Players of a small foosball table, children among them, push, pull and twist each rod by this part.

Datum: its end nearest the table.

- The rod is a polished steel tube, 7.94 mm in diameter, with a 0.4 mm chamfer. It ends 58 mm inside the part.
- Two dimples face each other across the tube, 19 mm in. They are 2.5 mm in diameter and 1 mm deep.
- The part must hold 90 N of pull and 0.5 N·m of twist in play.
- It goes on by hand at home, after the rod is in the table, and must come off again to change a rod.
- Hands may be damp, so it needs a form that does not slip.
- At full push 23 mm stays free between it and the table.

Eight per table make 160,000 a year.

The rod must be held without a screw, so the grip comes from the material. I mould the handle in TPE of 90 Shore A with a 7.5 mm bore, 0.44 mm tight on the tube. A softer grade would press less at the same fit. Two nubs drop into the dimples, and a shoulder at 58 mm stops the rod. I estimate 250 N and 1.0 N·m at the loosest fit, still to be tested. Wetted, it pushes on by hand, and a hard twist frees it.

The handle is 86 mm long. It swells from a 16 mm waist to 27 mm under the palm. Three ring grooves, lengthwise slots and a six-sided collar, 24 mm across flats, give damp fingers a hold.

Thick TPE would sink as it cools. The slots thin the grip, the collar is hollowed 12.5 mm deep, and the bore runs on past the rod to 4 mm from the end. The slots face the way the mould opens, and a side core forms the bore and the hollow.

The model, in CadQuery:

```python
"""Handle. A soft grip, wetted and pushed onto the rod up to the bore's shoulder; it twists off again."""

import math

import cadquery as cq

ROD_D = 7.938
ROD_IN_HANDLE, HANDLE_BORE, HANDLE_KEY_AT = 58, 7.5, 19
DIMPLE_D, DIMPLE_POINT, DIMPLE_LAND = 2.5, 0.75, 0.25  # a pair of dimples keys the handle to the rod
HANDLE_L, HANDLE_AF = 86, 24
HANDLE_PROFILE = [(13.8, 4), (10.8, 11), (8.2, 24), (9.8, 38), (12.5, 53), (13.5, 66), (11.8, 77), (6.6, 84), (0, HANDLE_L)]
HANDLE_RINGS = (48, 58, 68)
HANDLE_SLOTS = [(2, 31, 81), (5.8, 35, 80), (9.5, 51, 74)]  # offset, from, to


def both(*values):
    return [side * value for value in values for side in (-1, 1)]


def turned(profile):
    """A solid of revolution about Z from (radius, z) corners."""
    return cq.Workplane("XZ").polyline(profile).close().revolve()


def dimple_pair():
    """Two drill points that face each other along X, across a rod along Z."""
    r = DIMPLE_D / 2
    return (
        turned([(0, -DIMPLE_POINT), (r, 0), (r, 1), (0, 1)])
        .translate((0, 0, ROD_D / 2 - DIMPLE_LAND))
        .rotate((0, 0, 0), (0, 1, 0), 90)
        .mirror("YZ", union=True)
    )


def handle_form():
    """The handle before its bore and the hollow of its collar."""
    slots = cq.Workplane("YZ", origin=(1.2, 0, 0))
    for apart, start, end in HANDLE_SLOTS:
        slots = slots.pushPoints([(y, (start + end) / 2) for y in both(apart)]).slot2D(end - start, 1.4, 90)
    slots = (
        slots.extrude(14, taper=-1)
        .mirror("YZ", union=True)
        .cut(cq.Workplane("XY").circle(6.3).extrude(HANDLE_L))
    )

    grip = (
        cq.Workplane("XY")
        .lineTo(HANDLE_PROFILE[0][0] - 0.5, 0)
        .lineTo(*HANDLE_PROFILE[0])
        .spline(HANDLE_PROFILE[1:], tangents=[(-0.5, 1), (-1, 0)], includeCurrent=True)
        .close()
    )
    blank = grip.revolve().val()

    def grip_radius(z):
        """The length of a level line from the axis to the grip's surface."""
        line = cq.Edge.makeLine(cq.Vector(0, z, 0), cq.Vector(0, z, HANDLE_AF))
        return line.intersect(blank).Edges()[0].Length()

    section = (
        cq.Sketch()
        .face(grip.val())
        .push([(grip_radius(z), z) for z in HANDLE_RINGS])
        .circle(0.9, mode="s")
        .reset()
    )
    around_hexagon = (
        cq.Workplane(cq.Plane(origin=(0, 0, 0), xDir=(0, 1, 0), normal=(0, 0, 1)))
        .circle(HANDLE_AF)
        .polygon(6, HANDLE_AF / math.cos(math.pi / 6))
        .extrude(HANDLE_L / 4)
    )
    return cq.Workplane("XZ").placeSketch(section).revolve().cut(around_hexagon).cut(slots)


def handle_core():
    """The bore, with a lead-in, two nubs for the rod's dimples and a coring beyond the rod's end, and the hollow of the collar."""
    r = HANDLE_BORE / 2
    core = turned([(0, 0), (10, 0), (9.8, 4), (7.4, 12.5), (5.9, 12.5), (5.6, 1), (r + 0.6, 1), (r, 4), (r, ROD_IN_HANDLE),
                   (r - 0.8, ROD_IN_HANDLE), (r - 1.1, HANDLE_L - 4), (0, HANDLE_L - 4)])
    nubs = dimple_pair().rotate((0, 0, 0), (0, 0, 1), 90).translate((0, 0, HANDLE_KEY_AT))
    return core.cut(nubs)


result = handle_form().cut(handle_core())
```
